At the tail of a small quadcopter, one part must hold down the battery plug and carry the radio antenna. Take x rearward and y to the right from the middle of the four motors, and heights from the frame's underside, in mm.

The plug's body runs from x = 33.2 to 43.4, is 10.2 wide, and lies from 2.15 to 7.35 high. Its shroud wall is 0.6 thick, and the mouth behind it must stay open. Pulling off the pack drags the plug rearward with 25 N; a lip on the frame takes half, you take the other half. The frame offers pads at height 4, from x = 34.2 to 40.4, with M2 screw holes at (38.3, ±7.9).

The antenna is a rod of 2.7 diameter and 14.2 long. It lies across the craft at x = 39.2, height 11.5, from y = -1 to 13.2. Its 0.8 lead leaves sideways near the inner end and already carries a connector. Yearly need: 10,000.

The pull decides the lower half. A tunnel fits over the plug, and a sill behind it hangs 0.55 mm over the shroud's rim, just less than the 0.6 mm wall, so the mouth stays clear. Its 12.5 N shears about 7 mm², under 2 MPa. The same force acts about 3 mm above the pads and tries to tip the bracket over the pads' rear edge, 2.1 mm behind the screws. That puts about 9 N on each screw, which M2 in plastic bears.

PA6-GF30 keeps the thin sill stiff. The screw heads sit in recesses at height 5, with 1 mm of bracket beneath them.

Two lugs, 4 mm apart between centres, stand on top for the antenna. The right one has a 2.85 mm bore that takes the rod. A 1 mm slit through its back lets the lead pass sideways, so its connector need not be threaded through. The rod is 0.15 mm loose in the bore and is glued there. This is done after the bracket is screwed down, as the rod then lies over the right screw.

The bracket is injection moulded, with one side slide to core each lug.

The model, in OpenSCAD:

```openscad
// Tail bracket.

$fn = 96;

DRAFT = 1;  // degrees, on moulded walls
SIDES = [-1, 1];  // left, right
M2_CLEAR = 2.2;
XT30_X = 33.2;
XT30_Z = 2.15;
XT30_L = 10.2;
XT30_W = 10.2;
XT30_H = 5.2;
XT30_PLAY = 0.1;
SILL_H = 0.55;
SILL_X = XT30_X + XT30_L + XT30_PLAY;
BRACKET_X = 34;
BRACKET_END = 41;
BRACKET_FOOT = 4;
BRACKET_TOP = 8.4;
BRACKET = [[9.7, BRACKET_FOOT], [9.65, 5.6, 0.6], [5.6, BRACKET_TOP, 0.6]];  // y, z
BRACKET_LIP = [[40, 6.2], [42.6, 6.2, 1.5], [44.3, 4.2, 2]];
BRACKET_SCREWS = [for (s = SIDES) [38.3, s * 7.9]];
BRACKET_SEAT = 5;
LUG = [[BRACKET_X, 8], [BRACKET_X + 0.1, 11.1], [35.5, 11.3, 1], [36.6, 14.4, 1.6], [41.1, 14.4, 1.6], [42, 8]];  // x, z
LUG_Y = 2;
LUG_T = 1.6;
LUG_WINDOW = 2.3;
LUG_BORE = 2.85;
LUG_SLIT = 1;  // the antenna's lead passes through the back of the right lug
DIPOLE_X = 39.2;
DIPOLE_Z = 11.5;
M2 = [2, 3.5, 1.2];

function unit(v) = v / norm(v);

// The points of corner p, between its neighbours a and b.
function corner(a, p, b) =
    let (here = [p[0], p[1]])
    !is_num(p[2]) ? [here] :
    let (
        r = p[2],
        u = unit([a[0], a[1]] - here),
        v = unit([b[0], b[1]] - here),
        half = acos(u * v) / 2,
        centre = here + unit(u + v) * r / sin(half),
        start = here + u * r / tan(half) - centre,
        from = atan2(start[1], start[0]),
        sweep = sign(cross(v, u)) * (180 - 2 * half),
        n = ceil($fn * abs(sweep) / 360)
    )
    [for (i = [0:n]) centre + r * [cos(from + sweep * i / n), sin(from + sweep * i / n)]];

// A face through [x, y] or [x, y, corner radius].
module outline(points) {
    n = len(points);
    polygon([
        for (k = [0:n - 1])
            each corner(points[(k + n - 1) % n], points[k], points[(k + 1) % n])
    ]);
}

// A plan outline from its right half.
function both_sides(half) =
    concat(half, [for (i = [len(half) - 1:-1:0]) let (p = half[i]) [p[0], -p[1], p[2]]]);

// A cross-section (y, z) from its right half.
function both_flanks(half) =
    concat(half, [for (i = [len(half) - 1:-1:0]) let (p = half[i]) [-p[0], p[1], p[2]]]);

module section(points, x, length) {
    translate([x, 0, 0])
        rotate([90, 0, 90])
            linear_extrude(length)
                outline(points);
}

function lean(height, angle = DRAFT) = height * tan(angle);

top = XT30_Z + XT30_H;
tunnel = [[XT30_W / 2 + 2 * XT30_PLAY, XT30_Z], [XT30_W / 2 + XT30_PLAY, top + XT30_PLAY]];
blade = [[LUG_T / 2, 7], [LUG_T / 2 - lean(8), 15]];

// antenna lugs
module lugs() {
    intersection() {
        rotate([90, 0, 0])
            linear_extrude(4 * LUG_Y, center = true)
                outline(LUG);
        for (side = SIDES)
            translate([0, side * LUG_Y, 0])
                section(both_flanks(blade), BRACKET_X - 1, 10);
    }
}

difference() {
    union() {
        section(both_flanks(BRACKET), BRACKET_X, BRACKET_END - BRACKET_X);
        translate([0, 0, top - SILL_H])
            linear_extrude(BRACKET_TOP - top + SILL_H)
                outline(both_sides(BRACKET_LIP));
        lugs();
    }

    section(both_flanks(tunnel), XT30_X, SILL_X - XT30_X);  // what is left of the lip is the sill

    translate([DIPOLE_X, LUG_Y, DIPOLE_Z])
        rotate([90, 0, 0])
            cylinder(d = LUG_BORE, h = 2 * LUG_Y, center = true);
    translate([DIPOLE_X, 0, DIPOLE_Z - LUG_SLIT / 2])
        cube([2 * LUG_BORE, 2 * LUG_Y, LUG_SLIT]);
    translate([DIPOLE_X, -LUG_Y, DIPOLE_Z])
        cube([LUG_WINDOW, 2 * LUG_Y, LUG_WINDOW], center = true);

    // recesses for the screw heads
    for (p = BRACKET_SCREWS)
        translate([p[0], p[1], BRACKET_SEAT])
            linear_extrude(BRACKET_TOP)
                hull()
                    for (y = [0, 4 * sign(p[1])])
                        translate([0, y])
                            circle(d = M2[1] + 0.3);

    for (p = BRACKET_SCREWS)
        translate(p)
            cylinder(d = M2_CLEAR, h = 2 * BRACKET_TOP, center = true);
}
```
